A loose ring clamps a CF100 vacuum joint and lets its bolt holes stand at any angle. It turns on a sealing insert with a 120.4 mm rim, whose flat back lies 13 mm behind the joint face and ends at a diameter of 117.2; from there the rim tapers outward over 6 mm. Unbolted, the ring slides back over the 101.6 tube, which carries a weld crown 0.3 proud, and it must never come off over the insert.

The mate, 152 across and 20 thick, has 16 holes of 8.4 on a 130.3 circle. M8 x 50 bolts pull 13 kN each, with one 1.6 washer and a 6.8 nut. The ring also centres a copper gasket 120.45 across, 2 thick, and must let helium reach it when the faces are shut. It sees only air and a 450 °C bake; 800 are needed a year.

Bolt length caps the thickness at 50 - 20 - 1.6 - 6.8 = 21.6 mm, so I make the ring 21.3. It is 304, turned from hollow bar with face, pocket and shoulder in one chucking, which holds the 13 mm pocket depth. Then it is drilled and slotted.

The 120.6 pocket turns on the insert with 0.2 of play and centres the gasket with 0.15. A 0.2 break at its mouth helps it over the taper. The 104.9 bore clears the tube and weld crown but cannot pass the insert.

The 8.3 shoulder bears on 2,080 mm², at a mean 100 MPa under 208 kN, and shears at 66 MPa. Roll is the weak point: on a 6.55 mm lever, about 166 MPa round the ring, but 330 beside the holes, over the cold yield of 205. The closing faces limit it, and it must be tested.

Two slots, 1.5 wide and deep, lie midway between holes for helium.

The model, in CadQuery:

```python
"""Bolt ring."""

import cadquery as cq

FLANGE_D = 152
BOLTS, BOLT_D, BOLT_CIRCLE = 16, 8.4, 130.3
RECESS_D = 120.6
GROOVE_W = 1.5  # helium leak grooves
RING_T = 21.3
POCKET = 13  # from the ring's face to its shoulder, which carries the bolts' 208 kN at 20 N m each
RING_BORE_D = 104.9
RING_GROOVE = 1.5  # deep
RIM_CHAMFER, EDGE_BREAK, LIP_BREAK, HOLE_CHAMFER = 0.7, 0.4, 0.2, 0.2

bore_r, recess_r, flange_r = RING_BORE_D / 2, RECESS_D / 2, FLANGE_D / 2

section = [
    (bore_r + EDGE_BREAK, -RING_T),
    (bore_r, -RING_T + EDGE_BREAK),
    (bore_r, -POCKET - LIP_BREAK),
    (bore_r + LIP_BREAK, -POCKET),
    (recess_r, -POCKET),
    (recess_r, -LIP_BREAK),
    (recess_r + LIP_BREAK, 0),
    (flange_r - RIM_CHAMFER, 0),
    (flange_r, -RIM_CHAMFER),
    (flange_r, -RING_T + RIM_CHAMFER),
    (flange_r - RIM_CHAMFER, -RING_T),
]

# A CF100 flange with its face at z = 0
flange = (
    cq.Workplane("XZ")
    .polyline(section)
    .close()
    .revolve(360, (0, 0), (0, 1))
    .faces(">Z")
    .workplane(origin=(0, 0, 0))
    .polarArray(BOLT_CIRCLE / 2, 180 / BOLTS, 360, BOLTS)
    .hole(BOLT_D)
    .edges(cq.selectors.RadiusNthSelector(0))
    .chamfer(HOLE_CHAMFER)
)

grooves = cq.Workplane("XY").rect(FLANGE_D, GROOVE_W).extrude(-RING_GROOVE)

result = flange.cut(grooves)
```
